This piece joins a damped prosthetic ankle to its two leaf springs. Coordinates in mm from the floor under the shin axis; x to the heel, z up.
- Ankle pin at x −21, z 53: two bushes, 12 outside × 10 long, either side of an 18 wide lug. Peak 10.7 kN.
- Rod pin at x 0, z 53: two bushes 12 × 12, either side of a 13.6 wide eye. Peak 9 kN. A key reaches the eye from below.
- The shin unit's flat underside, z 67, tilts 6° down at the back about the ankle pin.
- Toe leaf, 9.5 thick, below a seat at z 40.8 on the shin axis, rising 4.7° to the heel. M10 bolt at x 44.5. An 11 wide slot runs from x 10 to the toes. Ahead of x 2 the leaf bends down off the seat. 1,230 N pushes up at x −135.
- Heel leaf, 39 wide, below a level seat at z 15. M8 bolt at x −41.5, 12 kN preload. 1,230 N pushes up at x 55.
- Wet, outdoor use; 1,500 a year.

The loads call for a strong, light single piece: 7075-T6, milled from each side of a billet and anodised. Both pin bores are reamed in line.

The pocket is 20.4 mm wide at the lug and steps in to 16 mm at the eye, so each pin is borne close to its load. A 4.5 mm hole in its floor drains it and admits the key. The top is level at z 63 from x −17, where the front's R14 round ends, to x 2, then falls 6.6°. At 6° of tilt the shin unit clears it by 1.65 mm.

A 10 mm web passes through the toe leaf's slot and ends in a 36 mm wide shoe on the heel leaf. The heel load levers over the shoe's rear edge, 21.6 mm behind the bolt: 1,230 × 75 / 21.6 = 4.3 kN on the bolt. R5 blends spread that edge load from web to shoe. The M8 thread is 14.5 mm deep; above the shoe it has only 1 mm of web each side, which is the tight spot.

The part in build123d (millimetres):

```python
"""Carrier."""

import functools
import math
from build123d import *

PIN_HEIGHT = 53
ARM = 21  # from the ankle pin back to the rod pin, which lies on the shin axis
LEAD = 0.3  # lead-in chamfer
POINT = math.tan(math.radians(20))  # depth of a 140 degree drill point over its radius
PITCH = {1.6: 0.35, 2: 0.4, 2.5: 0.45, 3: 0.5, 4: 0.7, 5: 0.8, 8: 1.25, 10: 1.5}
SEAT_Z = 40.8
SEAT_SLOPE = 4.7
TOE_BOLT_X = 44.5
TOE_BOLT_D = 10
TOE_BOLT_L = 25
HEEL_SEAT_Z = 15
HEEL_BOLT_X = -41.5
HEEL_BOLT_D = 8
HEEL_TAP = 14.5
CHEEK_Y, WEB_Y, SHOE_Y = 20.5, 5, 18  # half widths: over the cheeks, the web, the heel spring's shoe
DECK_Z, DECK_KNEE_X, DECK_SLOPE, TAIL_X = 63, 2, 6.6, 57.5  # the top face is level from the brow's round to the knee, and falls from there toward the tail
PROW, PROW_SLOPE = (-31, 53.5), 52  # a point of the slanted front, and its angle
NOSE_R, BROW_R, NOSE_BLEND, LEDGE_BLEND = 7, 14, 3, 3
DECK_ROUND, WEB_ROUND, LEDGE_ROUND, ROUNDER_D = 1.5, 1.5, 2, 8
LEDGE_ROUND_X, PROW_ROUND_Z, WEB_ROUND_Z = 29, 41, (26, 36)  # the rounds end where the corner rounder would meet the head or the shoe
HEAD_PLAN = [(TAIL_X + 0.5, 16.8, 7), (12, CHEEK_Y, 60), (-45, CHEEK_Y, 0)]  # in the deck's plane
CHEEK_CENTRE, CHEEK_R = (-19, 50.3), 12  # the cheeks' fronts are bevelled at 45 degrees outside this circle
LEDGE_DROP, PLATFORM = 6, [(19, 30, 0), (24, 11.5, 8), (52, 8.5, 6)]
WEB_FOOT_X, WEB_R, LIP_X, LIP_FRONT_X, LIP_Z = -17, 6, -53.5, -59, 9.8
WEB_WINDOW, WEB_WINDOW_D = (-23.5, 30), 10
SHOE_TOP_Z, SHOE_KNEE_X, SHOE_TIP_Z, SHOE_R = 20.5, -35, 16.3, 4
SHOE_BLEND, SHOE_BLEND_X = 5, -31  # from there back, over the heel spring's fulcrum, the shoe flares into the web and spreads its load across the leaf
FORK_Y, FORK_X, FORK_STEP_X, FORK_Z, FORK_R, FORK_BLEND = (10.2, 8), (-32, 11), (-12, -8.5), 42.6, 4, 2  # the pocket steps in from the lug to the rod eye, so that each pin is borne close by
ACCESS_D = 4.5  # drains the pocket and lets a key reach the rod pin's set screw
BUSH_D = 12


def sin(degrees):
    return math.sin(math.radians(degrees))


def cos(degrees):
    return math.cos(math.radians(degrees))


def tan(degrees):
    return math.tan(math.radians(degrees))


def outline(corners):
    """A flat face through corners (x, y) or (x, y, radius)."""
    points, turns = [Vector(c[0], c[1]) for c in corners], []
    for k, (p, c) in enumerate(zip(points, corners)):
        r = c[2] if len(c) > 2 else 0
        a, b = ((q - p).normalized() for q in (points[k - 1], points[(k + 1) % len(points)]))
        half = a.get_angle(b) / 2
        turns.append((p + a * (r / tan(half)), p + (a + b).normalized() * (r / sin(half) - r), p + b * (r / tan(half))) if r else (p,))
    edges = []
    for turn, following in zip(turns, turns[1:] + turns[:1]):
        if len(turn) > 1:
            edges.append(Edge.make_three_point_arc(*turn))
        edges.append(Edge.make_line(turn[-1], following[0]))
    face = Face(Wire(edges))
    return face if face.normal_at().Z > 0 else -face


def across_y(half):
    """Corners, and their mirror images on the other side of the x axis."""
    return half + [(c[0], -c[1], *c[2:]) for c in half[::-1]]


def turned(profile):
    """A solid of revolution about z through corners (radius, z)."""
    return Solid.revolve(Plane.XZ * outline(profile), 360, Axis.Z)


def drilled(*steps, lead=0.0, point=True):
    """The tool that leaves a stepped hole, (diameter, depth) each, from z = 0 down; it starts 3 above the face."""
    profile = [(0, 3), (steps[0][0] / 2 + lead, 3)] + ([(steps[0][0] / 2 + lead, 0), (steps[0][0] / 2, -lead)] if lead else [])
    for (d, depth), (following, _) in zip(steps, [*steps[1:], (0, 0)]):
        profile += [(d / 2, -depth), (following / 2, -depth - point * POINT * (d - following) / 2)]
    return turned(profile)


def tap_drill_depth(m, depth, pitch=None):
    return round(depth + 2 * (pitch or PITCH[m]), 1)


def tapped(m, depth, pitch=None):
    """The tool that leaves a blind thread and its core hole."""
    core, deep = (m - (pitch or PITCH[m])) / 2, tap_drill_depth(m, depth, pitch)
    return turned([(0, 1), (m / 2, 1), (m / 2, -depth), (core, -depth), (core, -deep), (0, -deep - POINT * core)])


def facing(at, way):
    """The place of something at a point, with its z along way."""
    return Plane(at, z_dir=way).location


UP, DOWN, BACK = (0, 0, 1), (0, 0, -1), (1, 0, 0)
SIDES = (1, -1)


def seat_z(x):
    return SEAT_Z + x * tan(SEAT_SLOPE)


def deck_z(x):
    return DECK_Z - (x - DECK_KNEE_X) * tan(DECK_SLOPE)


def prow_x(z):
    return PROW[0] + (z - PROW[1]) / tan(PROW_SLOPE)


TOE_BOLT_WAY = Vector(sin(SEAT_SLOPE), 0, -cos(SEAT_SLOPE))
TOE_BOLT_SEAT = Vector(TOE_BOLT_X, 0, seat_z(TOE_BOLT_X))


def meeting(z0, slope):
    """Where the prow meets the line z = z0 + slope x."""
    x = (z0 - PROW[1] + PROW[0] * tan(PROW_SLOPE)) / (tan(PROW_SLOPE) - slope)
    return x, z0 + slope * x


NOSE, BROW = meeting(SEAT_Z, tan(SEAT_SLOPE)), meeting(DECK_Z, 0)
WEB_ROOT_X = WEB_FOOT_X + (seat_z(WEB_FOOT_X) - HEEL_SEAT_Z) / (tan(PROW_SLOPE) - tan(SEAT_SLOPE))
HEAD_SIDE = [(TAIL_X + 2, seat_z(TAIL_X + 2)), (TAIL_X + 2, deck_z(TAIL_X + 2)), (DECK_KNEE_X, DECK_Z), (*BROW, BROW_R), (*NOSE, NOSE_R)]
WEB_FOOT = [(LIP_FRONT_X, PROW[1] + (LIP_FRONT_X - PROW[0]) * tan(PROW_SLOPE), WEB_R), (LIP_FRONT_X, LIP_Z, 2), (LIP_X, LIP_Z), (LIP_X, HEEL_SEAT_Z),
            (WEB_FOOT_X, HEEL_SEAT_Z, WEB_R), (WEB_ROOT_X, seat_z(WEB_ROOT_X), WEB_R)]
WEB_SIDE = [*WEB_FOOT, (2 * WEB_R, seat_z(2 * WEB_R)), (2 * WEB_R, PIN_HEIGHT), (prow_x(PIN_HEIGHT), PIN_HEIGHT)]
SHOE_SIDE = [(LIP_X + 0.5, HEEL_SEAT_Z), (WEB_FOOT_X, HEEL_SEAT_Z, WEB_R), (WEB_FOOT_X + (SHOE_TOP_Z - HEEL_SEAT_Z) / tan(PROW_SLOPE), SHOE_TOP_Z),
             (SHOE_KNEE_X, SHOE_TOP_Z, 30), (LIP_X + 0.5, SHOE_TIP_Z)]
SHOE_PLAN = [(0, SHOE_Y), (LIP_X + 0.5, SHOE_Y, SHOE_R)]
DECK = Plane((0, 0, deck_z(0)), x_dir=(cos(DECK_SLOPE), 0, -sin(DECK_SLOPE)), z_dir=(sin(DECK_SLOPE), 0, cos(DECK_SLOPE)))
PIN_X = (-ARM, 0)
NOSE_CENTRE = Vector(NOSE) + Vector(cos((PROW_SLOPE + SEAT_SLOPE) / 2), sin((PROW_SLOPE + SEAT_SLOPE) / 2)) * (NOSE_R / sin((PROW_SLOPE - SEAT_SLOPE) / 2))
BLEND_END, BLEND_END_R = (NOSE_CENTRE.X + 2, seat_z(NOSE_CENTRE.X + 2)), 5  # the nose's blend runs out on a round, clear of the toe spring


def fork():
    (wide, narrow), (front, back), (step, stepped) = FORK_Y, FORK_X, FORK_STEP_X
    return outline(across_y([(front, wide, FORK_R), (step, wide, FORK_R), (stepped, narrow, 1), (back, narrow, FORK_R)]))


def head_plan():
    return outline(across_y(HEAD_PLAN))


def ledge_plan():
    """All that lies beside and behind the tail's platform."""
    return outline([(2 * TAIL_X, PLATFORM[0][1]), *across_y(PLATFORM), (2 * TAIL_X, -PLATFORM[0][1])])


def rounded_edges():
    """The edges that a corner rounder follows, each with the metal on its right: (path, the way that the face looks, radius)."""
    (tail_x, tail_y, tail_r), (x, y, _), _ = HEAD_PLAN
    ledge = across_y([(LEDGE_ROUND_X, y + (tail_y - y) * (LEDGE_ROUND_X - x) / (tail_x - x)), (tail_x, tail_y)])
    edges = [(DECK.offset(-LEDGE_DROP) * Wire(FilletPolyline(*ledge, radius=tail_r, mode=Mode.PRIVATE).edges()), DECK.z_dir, LEDGE_ROUND)]
    prow = [(prow_x(PROW_ROUND_Z), PROW_ROUND_Z), WEB_FOOT[0][:2], (LIP_FRONT_X, LIP_Z - 1)]
    back = [(WEB_FOOT_X + (z - HEEL_SEAT_Z) / tan(PROW_SLOPE), z) for z in WEB_ROUND_Z]
    for side in SIDES:
        flank, out = Plane.XZ.offset(-side * WEB_Y), Vector(0, side, 0)
        edges += [(Wire(Edge.make_line(*[(x, side * CHEEK_Y, DECK_Z) for x in (BROW[0], 4 * DECK_KNEE_X)[::side]])), Vector(UP), DECK_ROUND),
                  (flank * Wire(FilletPolyline(*prow[::side], radius=WEB_R, mode=Mode.PRIVATE).edges()), out, WEB_ROUND), (flank * Wire(Edge.make_line(*back[::side])), out, WEB_ROUND)]
    return edges


def rounding(path, up, r):
    """What the corner rounder takes off: its cut along the path, and its own shape at both ends."""
    pilot = ROUNDER_D / 2 - r
    corners = [(pilot + r, 0), (pilot + r, 1), (pilot - 1, 1), (pilot - 1, -r), (pilot, -r)]
    section = Face(Wire([*Wire.make_polygon(corners, close=False).edges(), Edge.make_three_point_arc(corners[-1], (pilot + r - r * cos(45), r * sin(45) - r), corners[0])]))
    ends = [Plane(path @ t + up.cross(path % t) * pilot, x_dir=(path % t).cross(up), z_dir=-(path % t)) for t in (0, 1)]
    return [Solid.sweep(ends[0] * section, path), *[Solid.revolve(end * section, 360, Axis(end.origin, up)) for end in ends]]


def nose_blend(side):
    """The fillet between the head's nose and one side of the web."""
    corners = [(NOSE_R + NOSE_BLEND, 0), (NOSE_R + NOSE_BLEND, -1), (NOSE_R - 1, -1), (NOSE_R - 1, NOSE_BLEND), (NOSE_R, NOSE_BLEND)]
    middle = (NOSE_R + NOSE_BLEND * (1 - cos(45)), NOSE_BLEND * (1 - sin(45)))
    section = Face(Wire([*Wire.make_polygon(corners, close=False).edges(), Edge.make_three_point_arc(corners[-1], middle, corners[0])]))
    with BuildPart() as blend:
        with Locations(facing((NOSE_CENTRE.X, side * WEB_Y, NOSE_CENTRE.Y), (0, side, 0))):
            add(Solid.revolve(Plane.XZ * section, 360, Axis.Z))
        extrude(Plane.XZ.offset(-CHEEK_Y) * outline([(prow_x(HEEL_SEAT_Z), HEEL_SEAT_Z), (BLEND_END[0], HEEL_SEAT_Z), BLEND_END, PROW]), 2 * CHEEK_Y, mode=Mode.INTERSECT)
        with Locations(Pos(BLEND_END[0], 0, BLEND_END[1]) * Rot(0, -SEAT_SLOPE, 0) * facing((0, 0, 0.05 - BLEND_END_R), (0, 1, 0))):
            Cylinder(BLEND_END_R, 2 * CHEEK_Y, mode=Mode.SUBTRACT)
    return blend.part


def shoe_blend(side):
    """The fillet between the top of the shoe and one side of the web; it runs out forward on a round."""
    corners = [(WEB_Y - 1, SHOE_TOP_Z - 1), (WEB_Y + 2 * SHOE_BLEND, SHOE_TOP_Z - 1), (WEB_Y + 2 * SHOE_BLEND, SHOE_TOP_Z), (WEB_Y, SHOE_TOP_Z, SHOE_BLEND),
               (WEB_Y, SHOE_TOP_Z + 2 * SHOE_BLEND), (WEB_Y - 1, SHOE_TOP_Z + 2 * SHOE_BLEND)]
    with BuildPart() as blend:
        extrude(Plane.YZ * outline([(side * y, *rest) for y, *rest in corners]), SHOE_BLEND_X, dir=BACK)
        extrude(Plane.XZ.offset(-SHOE_Y) * outline(WEB_SIDE), 2 * SHOE_Y, mode=Mode.INTERSECT)
        with Locations(facing((SHOE_BLEND_X, 0, SHOE_TOP_Z + BLEND_END_R - 0.05), (0, 1, 0))):
            Cylinder(BLEND_END_R, 2 * SHOE_Y, mode=Mode.SUBTRACT)
    return blend.part


@functools.cache
def carrier_head():
    """The cheeks and the tail as one block."""
    with BuildPart() as ledge:
        extrude(DECK.offset(-LEDGE_DROP) * ledge_plan(), 2 * LEDGE_DROP, dir=DECK.z_dir)
        fillet([e for e in ledge.faces().sort_by(Axis(DECK.origin, DECK.z_dir))[0].edges() if e.center().X < TAIL_X], LEDGE_BLEND)
    with BuildPart() as head:
        extrude(DECK * head_plan(), DECK_Z / 2, dir=-DECK.z_dir)
        add(ledge.part, mode=Mode.SUBTRACT)
        fillet(head.faces().sort_by(Axis(DECK.origin, DECK.z_dir))[-1].edges(), DECK_ROUND)
        extrude(Plane.XZ.offset(-CHEEK_Y - 1) * outline(HEAD_SIDE), 2 * CHEEK_Y + 2, dir=(0, -1, 0), mode=Mode.INTERSECT)
        for side in SIDES:
            bevel = outline([(CHEEK_R - 1, CHEEK_Y + 1), (2 * CHEEK_R, CHEEK_Y - CHEEK_R), (2 * CHEEK_R, CHEEK_Y + 1)])
            centre = Vector(CHEEK_CENTRE[0], 0, CHEEK_CENTRE[1])
            revolve(Plane(centre, x_dir=UP, z_dir=(-side, 0, 0)) * bevel, Axis(centre, (0, -1, 0)), 180, mode=Mode.SUBTRACT)
    return head.part


cuts = [cut for edge in rounded_edges() for cut in rounding(*edge)]
with BuildPart() as pocket:
    extrude(Pos(0, 0, FORK_Z) * fork(), DECK_Z)
    fillet(pocket.faces().sort_by(Axis.Z)[0].edges(), FORK_BLEND)
with BuildPart() as carrier:
    add(carrier_head())
    extrude(Plane.XZ.offset(-WEB_Y) * outline(WEB_SIDE), 2 * WEB_Y)
    add(Solid.extrude(Plane.XZ.offset(-SHOE_Y - 1) * outline(SHOE_SIDE), (0, -2 * SHOE_Y - 2, 0)) & Solid.extrude(outline(across_y(SHOE_PLAN)), (0, 0, SEAT_Z)))
    for side in SIDES:
        add(nose_blend(side))
        add(shoe_blend(side))
    for cut in cuts:
        add(cut, mode=Mode.SUBTRACT)
    add(pocket.part, mode=Mode.SUBTRACT)
    with Locations(*[facing((x, side * CHEEK_Y, PIN_HEIGHT), (0, side, 0)) for x in PIN_X for side in SIDES]):
        add(drilled((BUSH_D, CHEEK_Y), lead=LEAD, point=False), mode=Mode.SUBTRACT)
    with Locations(*[facing((WEB_WINDOW[0], side * WEB_Y, WEB_WINDOW[1]), (0, side, 0)) for side in SIDES]):
        add(drilled((WEB_WINDOW_D, WEB_Y + 1), lead=LEAD, point=False), mode=Mode.SUBTRACT)
    with Locations((0, 0, FORK_Z)):
        add(drilled((ACCESS_D, FORK_Z)), mode=Mode.SUBTRACT)
    with Locations(facing(TOE_BOLT_SEAT, TOE_BOLT_WAY)):
        add(drilled((TOE_BOLT_D, TOE_BOLT_L)), mode=Mode.SUBTRACT)
    with Locations(facing((HEEL_BOLT_X, 0, HEEL_SEAT_Z), DOWN)):
        add(tapped(HEEL_BOLT_D, HEEL_TAP), mode=Mode.SUBTRACT)

result = carrier.part
```
